- Carries a robot's wrist ahead of its elbow; the wrist's drive tube runs inside it.
- Datum: the elbow's joint face, x = 0, forward positive.
- Elbow: flange 204 mm across, its joint face 200 mm inside a rebate, bore 144 H7 and 15 mm deep, eight M8 threads on a 170 mm circle. Gears leave room back to x = -60.
- Drive tube: 57 mm across. Ball bearing 50 x 72 x 12 at x = -45 to -33, with a 55 x 68 x 8 seal in front of it; a 55 x 90 x 10 seal at x = 380.
- Wrist reducer: flange 148 mm across, seated at x = 417; 100 mm pilot behind it; twelve M6 screws on a 134 mm circle.
- The turning wrist starts at x = 433.
- Zero mark: plate 20 x 13 mm on two M3 screws 10 mm apart, on the right side at x = 418, seated 81.5 mm from the axis.
- Peak bending: 2.1 kN m at x = 0, 1.3 kN m at x = 346; twist 660 N m.
- Weight here costs payload.
- 100 a year.

Since weight counts, I cast it in A356 and not in iron, which is 2.7 times as heavy. Sand casting round one core gives the hollow in one piece. T6 treatment gives the reducer's screws strong threads; it comes before machining, because quenching warps the casting.

The skin tapers from a radius of 62 mm near the elbow to 53 mm at x = 346, where the hollow's radius is 43 mm. There the section modulus is π/4 x (53⁴ - 43⁴) / 53 = 66,000 mm³, so the stress is 1,300,000 / 66,000 = 20 MPa. Four 8 mm ribs lead the bending into the flange.

Behind the flange a spigot centres the piece in the elbow. A 90 mm nose reaches back to x = -53 and holds bearing and seal. At the front the collar widens to 160 mm round the reducer's flange and ends at x = 429, 4 mm short of the wrist.

Both ends are milled upright. A grease port lies between front seal and reducer. Two pads on top have M6 threads.

CAD program (CadQuery, mm):

```python
"""Forearm. The elbow's joint face, x = 0 in the brief, lies at x = 250 here."""

import math
import cadquery as cq

LEAD = 0.5  # lead-in chamfer of every seat
COVER_BREAK = 0.5
PLAY = 0.04
STOCK = 3
DRAFT = math.tan(math.radians(1.5))
BLEND = 5  # at the roots of the ribs
PITCH = {3: 0.5, 6: 1, 8: 1}

BARREL_FLANGE = 102
BARREL_END = 250
BARREL_BORE = 144
FOREARM_FLANGE_END, FOREARM_END, FOREARM_NOSE, FOREARM_SPIGOT = 268, 679, (90, 197), 238
FOREARM_SKIN = [(62, 300), (56, 390), (54, 490), (53, 596)]  # radius, x
FOREARM_COLLAR = [(77, 652), (80, 660)]
FOREARM_WALL_R = 43
FOREARM_RIB, FOREARM_RIB_THICK = [(50, 262), (100, 262), (100, 280), (56, 402), (50, 402)], 8
FOREARM_RIB_FOOT = [(68, 265), (64, 283), (61, 300), (57.5, 335), (55.5, 380), (49, 404)]  # radius, x
FOREARM_PADS, FOREARM_PAD = (420, 559), (26, 56, 68)  # x; length, width, top
MARK = (20, 13, 2, 10)
J4_FLANGE = (148, 667, 683)
J4_PILOT = 100
J4_BACK = 650
J4_SEAL_AT = 630  # the seal behind the J4 reducer
J4_SEAL = (55, 90, 10)
FOREARM_PLUG_AT, FOREARM_CONE = (635, 69), 23  # x and radius; the slope of the skin there, which the plug is square to
ROLL_BEARING = 205
BEARING_D, BEARING_WIDTH = 72, 12
CIRCLIP_D, CIRCLIP_WIDTH = 75, 2.65
ROLL_SEAL_D = 68
FOREARM_MARK = cq.Plane(origin=(668, -81.5, 0), xDir=(0, 0, -1), normal=(0, -1, 0))


def turned(profile):
    """A round body about the x axis, from (radius, x) points."""
    return cq.Workplane("XY").polyline([(x, r) for r, x in profile]).close().revolve(360, (0, 0, 0), (1, 0, 0))


def rib_foot(r, x, thick):
    """The section of the blends on both sides of a rib that stands at the radius r; it dips into the skin and into the rib."""
    (a, b, c), (d, e, f) = (
        [(r + u * BLEND, s * (thick / 2 + v * BLEND)) for u, v in ((-0.4, 1.6), (0.3, 0.4), (1.2, -0.3))]
        for s in (1, -1)
    )
    return (
        cq.Workplane("YZ", origin=(x, 0, 0))
        .moveTo(*a).threePointArc(b, c).lineTo(*f).threePointArc(e, d).close()
        .val()
    )


def drafted(base, height, length, width, radius, less_by):
    """A pad that narrows from its base to its top."""
    bottom = cq.Sketch().rect(length, width).vertices().fillet(radius)
    top = cq.Sketch().rect(length - 2 * less_by, width - 2 * less_by).vertices().fillet(radius)
    return base.placeSketch(bottom, top.moved(cq.Location((0, 0, height)))).loft(ruled=True)


def tapped(size, thread, depth, tip=140):
    """A tapped hole that goes down from the origin. thread: how deep it is tapped. tip: the angle of the drill's point."""
    r = (size - PITCH[size]) / 2
    point = depth + r / math.tan(math.radians(tip / 2))
    return (
        cq.Workplane("XZ")
        .polyline([(0, 0), (size / 2, 0), (size / 2, -thread), (r, -thread), (r, -depth), (0, -point)])
        .close()
        .revolve(360, (0, 0, 0), (0, 1, 0))
    )


def taps(places, size, thread):
    tool = tapped(size, thread, thread + 2 * PITCH[size]).val()
    return places.eachpoint(lambda loc: tool.moved(loc), True)


# The casting's outside
nose, start = FOREARM_NOSE
back = [
    FOREARM_SKIN[-1],
    *FOREARM_COLLAR,
    (FOREARM_COLLAR[-1][0], FOREARM_END + STOCK),
    (0, FOREARM_END + STOCK),
    (0, start - STOCK),
    (nose / 2, start - STOCK),
    (nose / 2 + 2, FOREARM_SPIGOT - STOCK),
    (BARREL_BORE / 2 + STOCK, FOREARM_SPIGOT - STOCK),
    (BARREL_BORE / 2 + STOCK, BARREL_END - STOCK),
    (BARREL_FLANGE, BARREL_END - STOCK),
    (BARREL_FLANGE, FOREARM_FLANGE_END - 2),
    (BARREL_FLANGE - 3, FOREARM_FLANGE_END),
    (75, FOREARM_FLANGE_END + 5),
]
forearm = (
    cq.Workplane("XY")
    .polyline([(x, r) for r, x in back])
    .radiusArc((283, 65), -14)
    .spline([(x, r) for r, x in FOREARM_SKIN], includeCurrent=True)
    .close()
    .revolve(360, (0, 0, 0), (1, 0, 0))
)

# Ribs, and the blends at their roots
wide = FOREARM_RIB_THICK / 2 + 1
narrow = wide - DRAFT * 60
wedge = (
    cq.Workplane("YZ", origin=(BARREL_END, 0, 0))
    .polyline([(45, -wide), (105, -narrow), (105, narrow), (45, wide)])
    .close()
    .extrude(FOREARM_END - BARREL_END)
)
rib = (
    cq.Workplane("XY")
    .polyline([(x, r) for r, x in FOREARM_RIB])
    .close()
    .extrude(FOREARM_RIB_THICK, both=True)
    .intersect(wedge)
)
foot = cq.Workplane(
    obj=cq.Solid.makeLoft([rib_foot(r, x, FOREARM_RIB_THICK + 1) for r, x in FOREARM_RIB_FOOT], True)
)
for piece in (rib, foot):
    for k in range(4):
        forearm = forearm.union(piece.rotate((0, 0, 0), (1, 0, 0), 90 * k))

# Pads
length, width, top = FOREARM_PAD
for x in FOREARM_PADS:
    forearm = forearm.union(
        drafted(cq.Workplane("XY", origin=(x, 0, 42)), top - 42, length + 4, width + 4, 4, 2)
    )
forearm = forearm.union(
    drafted(cq.Workplane(FOREARM_MARK).workplane(offset=-9), 9, MARK[0] + 6, MARK[1] + 4, 3, DRAFT * 9)
)

# The core
bore, seal, seal_end = 31, J4_SEAL[1] / 2 - STOCK, J4_SEAL_AT + J4_SEAL[2] + 1
forearm = forearm.cut(turned([
    (0, start - 10),
    (bore, start - 10),
    (bore, 262),
    (FOREARM_WALL_R + 6, 290),
    (FOREARM_WALL_R, 400),
    (FOREARM_WALL_R, 600),
    (seal, 615),
    (seal, seal_end),
    (J4_PILOT / 2 - STOCK, seal_end),
    (J4_PILOT / 2 - STOCK, FOREARM_END + 10),
    (0, FOREARM_END + 10),
]))

# The elbow's joint face and spigot
spigot_r = (BARREL_BORE - PLAY) / 2
forearm = forearm.cut(turned([
    (nose / 2 + 3, FOREARM_SPIGOT - STOCK),
    (BARREL_FLANGE + 5, FOREARM_SPIGOT - STOCK),
    (BARREL_FLANGE + 5, BARREL_END),
    (spigot_r, BARREL_END),
    (spigot_r, FOREARM_SPIGOT),
    (nose / 2 + 3, FOREARM_SPIGOT),
]))

# The nose: its end, the seats of the roll bearing and its seal, and the circlip's groove
bearing_r, seal_r = BEARING_D / 2, ROLL_SEAL_D / 2
bearing_end = ROLL_BEARING + BEARING_WIDTH
forearm = forearm.cut(turned([
    (0, start - STOCK),
    (nose / 2 + 5, start - STOCK),
    (nose / 2 + 5, start),
    (bearing_r + LEAD, start),
    (bearing_r, start + LEAD),
    (bearing_r, ROLL_BEARING - CIRCLIP_WIDTH),
    (CIRCLIP_D / 2, ROLL_BEARING - CIRCLIP_WIDTH),
    (CIRCLIP_D / 2, ROLL_BEARING),
    (bearing_r, ROLL_BEARING),
    (bearing_r, bearing_end),
    (seal_r + LEAD, bearing_end),
    (seal_r, bearing_end + LEAD),
    (seal_r, bearing_end + 9),
    (0, bearing_end + 9),
]))

# The J4 end: the seats of the seal and the reducer, the end face and its broken edges
seal_r, pilot_r, recess_r, collar_r = J4_SEAL[1] / 2, J4_PILOT / 2, J4_FLANGE[0] / 2 + 1, FOREARM_COLLAR[-1][0]
forearm = forearm.cut(turned([
    (0, J4_SEAL_AT),
    (seal_r, J4_SEAL_AT),
    (seal_r, seal_end - LEAD),
    (seal_r + LEAD, seal_end),
    (seal_r + LEAD, J4_BACK - 2),
    (pilot_r, J4_BACK - 2),
    (pilot_r, J4_FLANGE[1] - LEAD),
    (pilot_r + LEAD, J4_FLANGE[1]),
    (recess_r, J4_FLANGE[1]),
    (recess_r, FOREARM_END - COVER_BREAK),
    (recess_r + COVER_BREAK, FOREARM_END),
    (collar_r - COVER_BREAK, FOREARM_END),
    (collar_r + 0.4, FOREARM_END - COVER_BREAK - 0.4),
    (collar_r + 6, FOREARM_END - COVER_BREAK - 0.4),
    (collar_r + 6, FOREARM_END + STOCK),
    (0, FOREARM_END + STOCK),
]))

# Screw holes of the elbow's flange, spot-faced
forearm = (
    forearm.copyWorkplane(cq.Workplane("YZ", origin=(FOREARM_FLANGE_END + 5, 0, 0)))
    .polarArray(85, 22.5, 360, 8)
    .cboreHole(9, 14, 5)
)

# Tapped holes: J4's case, the pads, the mark
forearm = forearm.cut(
    taps(cq.Workplane("YZ", origin=(J4_FLANGE[1], 0, 0)).polarArray(67, 15, 360, 12), 6, 16)
)
forearm = forearm.cut(
    taps(cq.Workplane("XY", origin=(0, 0, top)).pushPoints([(x, y) for x in FOREARM_PADS for y in (18, -18)]), 6, 12)
)
forearm = forearm.cut(
    taps(cq.Workplane(FOREARM_MARK).pushPoints([(MARK[3] / 2, 0), (-MARK[3] / 2, 0)]), 3, 5)
)

# Inlet of J4, between that seal and the reducer: a taper plug, which lies flush in a curved cast face
forearm = forearm.cut(
    tapped(8, 14, 27 + 4, tip=118)
    .translate((0, 0, 4))
    .rotate((0, 0, 0), (1, 0, 0), -90)
    .rotate((0, 0, 0), (0, 0, 1), FOREARM_CONE)
    .translate((*FOREARM_PLUG_AT, 0))
    .rotate((0, 0, 0), (1, 0, 0), -30)
)

result = forearm
```
